A 16 kg battery stands on the base plate of a mobile robot, and one piece over its top must keep it in place. Each robot has one, 3,000 a year.

- Datum: base plate top, at the battery's centre line
- Battery: 320 wide, 190 high
- Two M6 threads in the plate at x ±180, on one line across the robot
- Two foam pads, 30 x 25 and 10 thick, go between this piece and the battery at x ±138; they should be squeezed by about a third
- Stops on the plate hold the battery fore and aft; this piece holds it down and sideways. A 4.6° side slope pushes it sideways with 13 N
- Covered terminals begin 20 mm ahead of the screw line
- The plate is free out to x ±210
- Dealers undo it from above to change the battery

The loads are small, so cost and easy removal decide. Flat S235 bar, 25.4 × 3.175 mm, needs only sawing, two holes and four bends, then zinc plating. No sheet is wasted and no special tool is needed.

The strap is a hat. It is 322 mm wide inside, 1 mm clear of the battery on each side, so it drops over easily and still stops it sideways. Inside it is 196.5 mm high. That leaves 6.5 mm over the battery and squeezes the 10 mm pads by 35 %, which takes up differences in battery height and stops rattle.

The feet run out to 190 mm, 10 mm past the screws, with 6.6 mm holes for the scatter of the bends. At 25.4 mm wide, the bar reaches 12.7 mm ahead of the screw line and stays 7 mm clear of the terminal covers.

The part in CadQuery (millimetres):

```python
"""Battery strap."""

import cadquery as cq

SIDES = (1, -1)
CLEARANCE = {3: 3.4, 4: 4.5, 5: 5.5, 6: 6.6, 8: 9}
STRAP_GAP = 6.5
STRAP_W, STRAP_T, STRAP_R, STRAP_END = 25.4, 3.175, 3.5, 10  # flat bar 1 x 1/8 inch
BATTERY = (320, 175, 190)

BATTERY_SCREW_X = 180
BATTERY_HAT = (BATTERY[0] / 2 + 1, BATTERY[2] + STRAP_GAP, BATTERY_SCREW_X)  # half width and height inside, screws at x


def hat_strap(half, height, screw_x):
    t, r, foot = STRAP_T, STRAP_R, screw_x + STRAP_END
    return (
        cq.Workplane("XZ")
        .moveTo(0, height)
        .lineTo(half - r, height)
        .tangentArcPoint((half, height - r), relative=False)
        .lineTo(half, r + t)
        .tangentArcPoint((half + r + t, 0), relative=False)
        .lineTo(foot, 0)
        .lineTo(foot, t)
        .lineTo(half + t + r, t)
        .tangentArcPoint((half + t, t + r), relative=False)
        .lineTo(half + t, height - r)
        .tangentArcPoint((half - r, height + t), relative=False)
        .lineTo(0, height + t)
        .mirrorY()
        .extrude(STRAP_W / 2, both=True)
        .copyWorkplane(cq.Workplane("XY", origin=(0, 0, t)))
        .pushPoints([(s * screw_x, 0) for s in SIDES])
        .hole(CLEARANCE[6])
    )


result = hat_strap(*BATTERY_HAT)
```
